Each side of the rear opening of a clean bench's pressure chamber needs a border that a removable panel can be screwed and sealed against, and past which a filter 1130 mm wide goes in; that makes 600 a year. Measured from the bench's outer side, which is 1200 mm from the other, and from the rear plane of the opening, the border joins a side sheet whose inner face is 1.2 mm in, and fills the height between two steel lips 814 mm apart that lie in the rear plane. The panel's 16 mm wide foam gasket and its five M4 screws, 138.3 mm apart about mid-height, are centred 12 mm in; 320 Pa inside pulls each screw with about 11 N on average, and on one side a cable climbs on stick-on mounts 20 mm square, centred 36 mm forward of the rear plane.

This is a plain angle of 1.21 mm DC01 steel, laser cut, folded once, welded in and powder coated with the chamber.

The rear leg is 18.8 mm wide. It ends 20 mm from the bench's outer side, exactly where the gasket ends, so the foam is backed over its whole width and the filter still has 15 mm to spare at each side. The other leg runs 50 mm forward along the side sheet. That gives length for welding and a flat seat for the whole of each cable mount, which ends 46 mm from the rear plane.

At 813.8 mm long, the angle drops between the lips with 0.1 mm at each end, a gap that a weld can close airtight. The sheet is thinner than two turns of an M4 thread, so five 5.4 mm holes take pressed-in nuts. The holes are symmetrical about mid-height, and the same part turned end for end serves the other side.

The model, in build123d:

```python
"""Jamb. The origin is on the screws' line, 12 mm in from the bench's outer side, in the rear plane and at mid-height; x points inward, y along the height, z to the rear."""

from itertools import pairwise
from build123d import *

T = 1.21
SEAM = 0.2
LIP = 20
WIDTH = 1200
DECK_Z = 725
ROOF_Z = 1579
FOAM_W = 16
SCREW_IN = LIP - FOAM_W / 2
CLINCH_HOLE = {3: 4.2, 4: 5.4, 6: 8.7}


def rim(size, across, up):
    """Screws round a panel: the two rows, the column at -x and the column at +x."""
    w, h = size
    rows = [Pos(w * (i / (across - 1) - 0.5), y) for y in (-h / 2, h / 2) for i in range(across)]
    return [rows] + [[Pos(x, h * (j / (up - 1) - 0.5)) for j in range(1, up - 1)] for x in (-w / 2, w / 2)]


BACK_RIM = (WIDTH - 2 * SCREW_IN, ROOF_Z - DECK_Z - 2 * SCREW_IN)
BACK_HOLES = rim(BACK_RIM, 9, 7)


def folded(plane, corners, length, t=T):
    """A strip folded at each corner; the metal lies to the left of the line."""
    line = [Vector(c) for c in corners]
    left = [(b - a).normalized().rotate(Axis.Z, 90) for a, b in pairwise(line)]
    other = [c + (m + n) * t / (1 + m.dot(n)) for c, m, n in zip(line, left[:1] + left, left + left[-1:])]
    with BuildPart() as strip:
        with BuildSketch(plane) as section:
            Polygon(*line, *other[::-1], align=None)
            for a, b, (m, n) in zip(line[1:], other[1:], pairwise(left)):
                outside, inside = (a, b) if m.cross(n).Z > 0 else (b, a)
                fillet(section.vertices().sort_by_distance(outside)[0], 2 * t)
                fillet(section.vertices().sort_by_distance(inside)[0], t)
        extrude(amount=length / 2, both=True)
    return strip.part


def pierce(places, d):
    with Locations(*places):
        Cylinder(d / 2, 8, mode=Mode.SUBTRACT)


with BuildPart() as jamb:
    add(folded(Plane.XZ, [(LIP - SCREW_IN, 0), (T - SCREW_IN, 0), (T - SCREW_IN, -50)], ROOF_Z - DECK_Z - 2 * LIP - SEAM))
    pierce([Pos(0, at.position.Y) for at in BACK_HOLES[1]], CLINCH_HOLE[4])

result = jamb.part
```
